- Holds two 2 mm steel balls, on which a pair of parallel rods pivots in a precision stage. Unequal spacing between carriers would tilt the sample.
- Datum: midway between the ball centres, which lie at z ±8.75; x points to the rods.
- Each rod is pressed on its ball with 2.4 N and swings up to 72° in the xy plane. Beyond y ±0.85 it needs the space in front of x −0.8 there.
- That force comes from a rubber ring, 1 mm wide and 0.6 thick, looped behind each ball.
- Seat: a plane at y −2.5, 15.6 mm long, with M2 threads at x −3.8, z ±5.
- The seat has a lip 0.8 high and 14 long, between x −1.9 and −0.8, to square the part.
- The rings must go on with this part already fixed.
- Quantity: 180 a year.

Spacing and squareness matter here, and a print alone will not hold them. The blank is printed solid in PETG; then ball seats, ridge and lip rebate are milled in one set-up, so every carrier gets the same 17.5 mm and sits square to its lip.

The body is 6 × 5 × 21 mm. Its front face lies 0.8 mm behind the ball centres, out of the rods' way. A narrow ridge, 0.8 mm wide at its top, rises 0.7 mm from that face and cradles each ball almost to its equator. It gives the glue far more area than a shallow dimple and stays beside the swinging rod.

Grooves 1.3 mm wide and 0.7 mm deep keep the rubber rings in line with the balls. Their corners are rounded to 0.8 mm, at the front as well as the rear: the rings bend over the front edges as the rods swing, and sharp ones would cut them. The lip rebate is 15 mm long, which clears the lip by 0.5 mm at either end and stops 0.6 mm short of the grooves. At 18 mm it would run into them and leave a sharp edge under nearly half of each ring's width. The ends overhang the seat by 2.7 mm, which leaves the grooves free for changing rings. Two M2 screws sit in counterbores.

CAD program (FreeCAD, mm):

```python
"""Ball carrier. Holds two balls in the ridge of its +x face; the bands lie in the rounded grooves round its ends."""

from math import radians, tan
import FreeCAD as App
import Part
from FreeCAD import Vector

CLEAR = {2: 2.2, 2.2: 2.5, 2.5: 2.8, 3: 3.4, 4: 4.5, 5: 5.5, 6: 6.6}  # clearance holes
SINK = {2: (4.1, 2), 3: (5.9, 3), 5: (9.5, 5.5)}  # counterbores for socket heads
PAIR = 17.5
BALL_D = 2
CARRIER_L, CARRIER_W, CARRIER_H = 21, 6, 5
BALL_PROUD, BALL_GLUE = 0.8, 0.03
RIDGE_W, RIDGE_H, RIDGE_FLANK = 0.8, 0.7, 30  # cradles each ball almost to its equator, beside the rod's swing
RIDGE_FOOT = RIDGE_W / 2 + RIDGE_H * tan(radians(RIDGE_FLANK))
CARRIER_X = -BALL_PROUD - CARRIER_W / 2
CARRIER_SCREWS = 10
GROOVE_W, GROOVE_DEPTH, GROOVE_R = 1.3, 0.7, 0.8
LIP_W = 1.1
REBATE_L = 15  # longer than the lip, but short of the grooves, whose front edges stay whole under the bands
REBATE_R = 1


def both(a):
    return -a / 2, a / 2


CARRIER_SEATS = [Vector(CARRIER_X, -CARRIER_H / 2, z) for z in both(CARRIER_SCREWS)]

back = CARRIER_X - CARRIER_W / 2
side = CARRIER_H / 2
outline = [
    (back, -side),
    (-BALL_PROUD, -side),
    (-BALL_PROUD, -RIDGE_FOOT),
    (RIDGE_H - BALL_PROUD, -RIDGE_W / 2),
    (RIDGE_H - BALL_PROUD, RIDGE_W / 2),
    (-BALL_PROUD, RIDGE_FOOT),
    (-BALL_PROUD, side),
    (back, side),
    (back, -side),
]
profile = Part.makePolygon([Vector(x, y, -CARRIER_L / 2) for x, y in outline])
body = Part.Face(profile).extrude(Vector(0, 0, CARRIER_L))

for z in both(PAIR):
    ring = Part.makeBox(CARRIER_W, CARRIER_H, GROOVE_W, Vector(back, -side, z - GROOVE_W / 2))
    # rounded at the front too, where the bands bend as the rods swing
    core = Part.makeBox(
        CARRIER_W - GROOVE_DEPTH,
        CARRIER_H - 2 * GROOVE_DEPTH,
        GROOVE_W,
        Vector(back + GROOVE_DEPTH, -side + GROOVE_DEPTH, z - GROOVE_W / 2),
    )
    core = core.makeFillet(GROOVE_R, [e for e in core.Edges if abs(e.Length - GROOVE_W) < 1e-6])
    body = body.cut(ring.cut(core))

# the rebate for the seat's lip
end = REBATE_L / 2 - REBATE_R
a = Vector(-BALL_PROUD, -side + REBATE_R, -end)
b = Vector(-BALL_PROUD, -side + REBATE_R, end)
c = Vector(-BALL_PROUD, -side - REBATE_R, end)
d = Vector(-BALL_PROUD, -side - REBATE_R, -end)
slot = Part.Wire([
    Part.LineSegment(a, b).toShape(),
    Part.Arc(b, Vector(-BALL_PROUD, -side, REBATE_L / 2), c).toShape(),
    Part.LineSegment(c, d).toShape(),
    Part.Arc(d, Vector(-BALL_PROUD, -side, -REBATE_L / 2), a).toShape(),
])
body = body.cut(Part.Face(slot).extrude(Vector(-LIP_W, 0, 0)))

for seat in CARRIER_SEATS:
    head_d, head_h = SINK[2]
    body = body.cut(Part.makeCylinder(CLEAR[2] / 2, CARRIER_H, seat, Vector(0, 1, 0)))
    body = body.cut(Part.makeCylinder(head_d / 2, head_h, seat + Vector(0, CARRIER_H - head_h, 0), Vector(0, 1, 0)))

for z in both(PAIR):
    body = body.cut(Part.makeSphere(BALL_D / 2 + BALL_GLUE, Vector(BALL_GLUE, 0, z)))

result = body.removeSplitter()
Part.show(result)
```
